This screw clamps a hand mill to a table from below and is tightened by bare hands. Datum: the underside of the loose swivel pad on its upper end.

- Pad: floor 3 mm thick with a 6.4 mm hole. Its rim, 8 mm above the datum, presses on the table. The screw must hold the pad on, let it stand still while the screw turns, and stay below that rim.
- Jaw: M10 × 1.5 thread, 16 mm long. Its top lies 38 mm below the datum for a 15 mm table and 8 mm below it for a 45 mm one; fully closed, with no table, 53 mm.
- Room: nothing may sweep more than 58 mm from the screw's axis.

It must give 3,000 N at 6 N·m and not work loose. Damp kitchens. 50,000 a year.

6 N·m without a tool needs a wide handle. The end of the wire is bent to a bow 100 mm across, or 91 mm between the middles of the wire, so each side of the hand pushes with about 66 N, and the bow sweeps a radius of 50 mm.

Wire of 9 mm in steel C10C is near the pitch diameter of M10, so the thread is rolled and the bow bent from one piece, then zinc plated. At 3,000 N the core sees about 60 MPa. The thread's slope is only 3°, well below the angle of friction, so it locks itself.

There are 70 mm of thread below the shoulder. Closing right up takes 53 + 16 = 69 mm.

The upper end is turned down to 6 mm, leaving a shoulder that presses on the pad's floor. The tip stands 3.5 mm through the 3 mm floor and is riveted to a head 8.5 mm wide and 1.5 mm high. That leaves 0.5 mm of play for the pad to swivel, and the head ends 3 mm below the rim.

The model, in CadQuery:

```python
"""Clamp screw. Its tip is turned down, and riveted over loosely in the pad.

X runs down the screw from the end of the tip before riveting; the underside of the pad, the brief's datum, is at X = TIP_BLANK.
"""

from math import cos, radians, sin
import cadquery as cq

CLAMP = dict(d=10, pitch=1.5, wire=9, thread=76.5, shank=77.5, flare=60, radius=10, side=41, close=58, end=37)  # a bow 100 wide, for the whole hand
TIP_D, TIP_L, TIP_HEAD_D, TIP_HEAD_H = 6, 3.5, 8.5, 1.5  # riveted tip of the clamp screw
TIP_BLANK = TIP_L + 3  # its length before riveting


def rod(d, start, end):
    """A cylinder along X."""
    return cq.Workplane("YZ", origin=(start, 0, 0)).circle(d / 2).extrude(end - start)


def eye_bends(flare, radius, side, close, end, **_):
    """The three bends of an eye, each with the straight after it."""
    a = radians(flare)
    back = 2 * (radius * (1 - 2 * cos(a)) + side * sin(a))
    return [(flare, side), (-90 - flare, round(back, 1)), (-90 - close, end)]


def eye_screw(sizes, start):
    """A wire screw along +X from start, with its eye bent in XY."""
    path = cq.Workplane("XY").moveTo(start, 0).lineTo(sizes["shank"], 0)
    heading = 0
    for angle, straight in eye_bends(**sizes):
        chord = 2 * sizes["radius"] * sin(radians(abs(angle) / 2))
        direction = radians(heading + angle / 2)
        heading += angle
        path = path.tangentArcPoint((chord * cos(direction), chord * sin(direction))).polarLine(straight, heading)
    wire = cq.Workplane("YZ", origin=(start, 0, 0)).circle(sizes["wire"] / 2).sweep(path.wire())
    return wire.union(rod(sizes["d"], start, sizes["thread"]))


result = (
    eye_screw(CLAMP, TIP_BLANK)
    .union(rod(TIP_D, TIP_BLANK - TIP_L, TIP_BLANK))
    .union(rod(TIP_HEAD_D, TIP_BLANK - TIP_L - TIP_HEAD_H, TIP_BLANK - TIP_L))
)
```
